- Four of these hold a servo motor together, pulling its rear bracket and frame onto its front bracket; 120,000 a year.
- Datum: the washer's face under the head. The front bracket's thread begins 79.8 mm away: M3 × 0.5, blind, 7.2 mm deep, in cast aluminium.
- On the way it passes a 3.4 mm hole and then a 4 mm one.
- The head lies in a notch of 3.2 mm radius, 3.3 mm deep and open to the side, and a cover closes over it. It is tightened from the rear.
- Joint loads: 3.82 N m about the motor's axis, carried by friction 31 mm out, and 6.8 N m of tilt.
- The clamped parts are aluminium and warm from 20 to 100 °C.

Friction at 0.15 needs 3.82 / (0.15 × 0.031) = 820 N, or 205 N a screw; the tilt adds less than 100 N. Heat asks for more. Aluminium outgrows steel by about 10 × 10⁻⁶ × 80 = 0.08%, which can add 160 MPa to the shank on top of the tightening. I therefore harden the screw to class 10.9.

It is 86 mm long under the head, longer than stock M3 screws, so it is headed from 23MnB4 wire and its thread is rolled. That length puts 6.2 mm of thread into the aluminium, twice the diameter, and stops 1 mm short of the thread's end.

The head is the standard cap size, 5.5 mm across and 3 mm high, and lies 0.3 mm below the notch's rim. Its 2.5 mm hexagon socket takes the key from behind, where a spanner has no room. A 0.2 mm fillet eases the corner under the head.

CAD program (OpenSCAD, mm):

```openscad
// Tie screw. Longer than the standard's M3 screws, so it is headed for this motor.

$fn = 96;
eps = 0.01;

M3 = 3;
// the head of ISO 4762 M3
CAP_D = 5.5;
CAP_H = 3;
CAP_KEY = 2.5;
CAP_SOCKET = 1.65;
CAP_EDGE = 0.3;
CAP_POINT = 0.35;
KNURLS = 24;
KNURL_DEPTH = 0.07;
KNURL_FROM = 0.6;
TIE_L = 86;
NECK_R = 0.2;  // fillet under the head

// ISO 4762, M3, with a knurled head.
module cap_screw(length) {
    difference() {
        rotate_extrude()
            polygon(concat(
                [[0, -length], [M3 / 2 - CAP_POINT, -length], [M3 / 2, CAP_POINT - length]],
                [for (a = [180:-7.5:90])
                    [M3 / 2 + NECK_R + NECK_R * cos(a), -NECK_R + NECK_R * sin(a)]],
                [[CAP_D / 2, 0], [CAP_D / 2, CAP_H - CAP_EDGE], [CAP_D / 2 - CAP_EDGE, CAP_H], [0, CAP_H]]
            ));

        // hexagon socket
        translate([0, 0, CAP_H - CAP_SOCKET])
            cylinder(h = CAP_SOCKET + eps, r = CAP_KEY / 2 / cos(30), $fn = 6);

        // V grooves, open past the rim and the top of the head
        translate([0, 0, KNURL_FROM])
            linear_extrude(CAP_H)
                for (i = [0:KNURLS - 1])
                    rotate(i * 360 / KNURLS)
                        translate([CAP_D / 2 - KNURL_DEPTH, 0])
                            polygon(2 * [[0, 0], [KNURL_DEPTH, -0.32], [KNURL_DEPTH, 0.32]]);
    }
}

cap_screw(TIE_L);
```
